- Stands between a luggage rack's leg and the floor: carpet, wood or polished stone, which it must not mark.
- Leg: tube 40 × 20 mm outside, 2 mm corner radii, bore 37.6 × 17.6 mm, leaning 39° from plumb in the plane of its 40 mm width.
- The tube's end is cut parallel to the floor and stands 3 mm above it.
- Load: up to 155 N straight down at the rack's rated load, 190 N at its test load.
- The rack is lifted every time it is folded; the foot must not drop out.
- 20,000 needed a year.

Grip without marks calls for a rubbery material, and 20,000 a year justifies a mould, so I choose injection-moulded thermoplastic rubber.

The sole is a solid 3 mm plate with the outline of the slanted cut, about 51 × 20 mm. The tube's end sits directly on it. That ring of metal is about 174 mm², so even 190 N presses with only 1.1 MPa, and the shank carries none of the weight.

The shank only has to hold the foot in when the rack is lifted. It follows the leg's lean, reaches 16 mm into the bore and is hollow, with a wall of 1.5 mm next to the sole. Twelve crush ribs, 0.6 mm over the bore at the shoulder, take up the tube's variation. Shank and ribs taper towards the tip, so the foot draws from the mould along the shank.

CAD program (FreeCAD, mm):

```python
"""Foot, drawn upside down: Z runs along the leg towards the floor, from the middle of the tube's cut end."""

import FreeCAD as App
import Part
from FreeCAD import Vector
from math import cos, radians, tan

SIDES = (-1, 1)
LEG_W, LEG_T, LEG_R, WALL = 40, 20, 2, 1.2  # the leg's tube
LEAN = 39  # of the legs, from plumb
SOLE = 3
RIM_INSET = 0.05
CORE_BLEND = 0.6
SHANK_L, SHANK_INSET, SHANK_WALL, DRAFT = 16, WALL + 0.3, 1.5, 1
RIB_R, RIB_L, RIB_PITCH, RIB_GRIP, RIB_DRAFT = 1, 14, 9, 0.3, 0.6  # crush ribs, 0.6 over the bore at the shoulder
RIB_X, RIB_Y = (size / 2 - WALL - RIB_R + RIB_GRIP for size in (LEG_T, LEG_W))
RIBS = [(RIB_X, (i - 1.5) * RIB_PITCH) for i in range(4)] + [(s * RIB_PITCH / 2, RIB_Y) for s in SIDES]
Z = Vector(0, 0, 1)


def mitre(z, angle):
    """The plane of a slanted cut across a leg tube."""
    return App.Placement(Vector(0, 0, z), App.Rotation(Vector(1, 0, 0), angle))


def slanted_block(angle, *levels):
    """A solid between outlines of a mitred tube end, each (z, inset)."""
    outlines = []
    for z, inset in levels:
        x = LEG_T / 2 - inset - LEG_R
        y = (LEG_W / 2 - inset) / cos(radians(angle)) - LEG_R
        corners = [(x, y, 0), (-x, y, 90), (-x, -y, 180), (x, -y, 270)]
        arcs = [Part.makeCircle(LEG_R, Vector(cx, cy, 0), Z, start, start + 90) for cx, cy, start in corners]
        edges = []
        for i, arc in enumerate(arcs):
            edges += [Part.makeLine(arcs[i - 1].Vertexes[1].Point, arc.Vertexes[0].Point), arc]
        outline = Part.Wire(edges)
        outline.Placement = mitre(z, angle)
        outlines.append(outline)
    return Part.makeLoft(outlines, True, True)


def plug(angle, head):
    """A head on a ribbed shank that is pressed into the bore of a mitred 40 x 20 tube; cored out as far as the head."""
    taper = SHANK_L * tan(radians(DRAFT))
    inside = SHANK_INSET + SHANK_WALL
    core = slanted_block(angle, (0, inside), (-SHANK_L, inside - taper))
    normal = mitre(0, angle).Rotation.multVec(Z)
    core_end = max(core.Faces, key=lambda face: face.CenterOfMass.dot(normal))
    core = core.makeFillet(CORE_BLEND, core_end.Edges)
    shank = slanted_block(angle, (0, SHANK_INSET), (-SHANK_L, SHANK_INSET + taper))
    tip = RIB_R - RIB_L * tan(radians(RIB_DRAFT))
    lead_in = Part.makeCone(tip / 4, tip, 2 * RIB_R, Vector(0, 0, -2 * RIB_R))
    rib = lead_in.fuse(Part.makeCone(tip, RIB_R, RIB_L))
    ribs = []
    for s in SIDES:
        turn = App.Rotation(Z, 90 + 90 * s)  # keeps the cones' seams inside the shank
        for x, y in RIBS:
            place = Vector(s * x, s * y, s * y * tan(radians(angle)) + RIB_R - RIB_L)
            placed = rib.copy()
            placed.Placement = App.Placement(place, turn)
            ribs.append(placed)
    return head.fuse(shank).multiFuse(ribs).cut(core)


sole = slanted_block(LEAN, (0, 0), (SOLE / cos(radians(LEAN)), RIM_INSET))

result = plug(LEAN, sole)
Part.show(result)
```
